A laboratory desk stands on six levelling glides, each with an M8 stud 25 mm long above a 13 mm shoulder, and this part anchors one glide in the desk's welded sheet-steel base; 360 are needed a year. Two sit in the open toes of the feet, inverted channels 34 mm wide inside with 3 mm inner corner radii, whose roof is 39 mm above the lower edge at the toe and rises toward the back, with the stud axis central and 15 mm behind the toe's end; the other four stand against a flat cabinet wall, with the axis 17 mm from it and the underside level with the sheet's lower edge. On an uneven floor two glides may carry everything, which is (195 kg × 9.81 + 750 N)/2, or about 1330 N each.

Thin sheet cannot hold an M8 stud, so each glide gets a solid steel block that is welded in. S235 welds to the base without trouble, and a piece of bar needs only milling, one hole and a tap.

The toe of the foot sets the section: 34 mm wide and 39 mm high, so the block fits between the walls and under the roof. The same 34 mm puts the stud 17 mm from the cabinet wall, and one block serves all six places. It is 30 mm long, which brings its end flush with the toe, where a weld can reach it.

The four upper edges have 3 mm chamfers. Square edges would foul the channel's inner radii.

The M8 hole is 30 mm deep for the 25 mm stud and stops 9 mm below the top. At 1330 N the stud sees 1330/36.6 = 36 MPa.

The part in CadQuery (millimetres):

```python
"""Glide block."""

import cadquery as cq

foot_w = 40
foot_toe = 42
foot_t = 3

result = (
    cq.Workplane("XY")
    .box(foot_w - 2 * foot_t, 30, foot_toe - foot_t, centered=(True, True, False))
    .faces(">Z")
    .edges()
    .chamfer(3)
    .faces("<Z")
    .workplane(origin=(0, 0, 0))
    .hole(8, 30)
)
```
